- Covers the propeller screw of a toy drone and gives the hub a smooth nose. Owners remove it with a fingernail, many times.
- Datum: the hub's shoulder, z 0, on the rotor axis. The hub is 13.3 across.
- Seat: 11.3 across, rising to z 1.5 to 1.7. On two opposite sides, barbs 4 wide stand out to 12.2 across at z 0.75 to 1.0; beneath them the seat is 11.8 across up to z 0.45.
- Screw head in the middle: 3.2 across, top at z 1.7.
- Turns at up to 6,500 rpm, so it must not shake the rotor.
- Height above the shoulder: 15 at most, for the folded drone's pouch.
- 400,000 a year.

Balance asks for a body of revolution: a dome 14.2 mm across and 6.1 mm high, with a wall near 1 mm at the rim and 1.1 at the crown. It clears the screw head easily.

It holds by a bead inside the rim, 11.8 mm across, which snaps under the barbs by 0.2 mm a side. On a full round seat the bead would have to stretch by 0.2 / 5.9 = 3.4%. Here the seat is 0.25 mm a side smaller than the bead between the barbs, so the rim goes oval instead and comes off with little force.

PP stands repeated snapping. It also lets the moulding be stripped off its core over the bead, so the tool is a plain two-part one, parted at the rim. A small bevel at the mouth starts the rim over the barbs.

The part in CadQuery (millimetres):

```python
"""Spinner."""

import cadquery as cq

WALL = 1.1
SPINNER_D, SPINNER_H = 14.2, 6.1
SPINNER_SEAT = 12.2
SPINNER_SEAT_H = 1.7
SPINNER_BEAD = 0.2
BEAD = [(SPINNER_SEAT / 2 - SPINNER_BEAD, 0), (SPINNER_SEAT / 2 - SPINNER_BEAD, 0.45), (SPINNER_SEAT / 2, 0.75)]  # radius and height of the spinner's snap

r, seat, roof = SPINNER_D / 2, SPINNER_SEAT / 2, SPINNER_H - WALL
spinner = (
    cq.Workplane("XZ")
    .polyline([(seat, SPINNER_SEAT_H), *BEAD[:0:-1], (BEAD[0][0], 0.2), (BEAD[0][0] + 0.15, 0), (r, 0), (r, 1.5)])
    .bezier([(r, 1.5), (r, 3), (0.25 * r, SPINNER_H), (0, SPINNER_H)])
    .lineTo(0, roof)
    .bezier([(0, roof), (0.25 * seat, roof), (seat, SPINNER_SEAT_H + 0.7), (seat, SPINNER_SEAT_H)])
    .wire()
    .revolve(360, (0, 0), (0, 1))
)

result = spinner
```
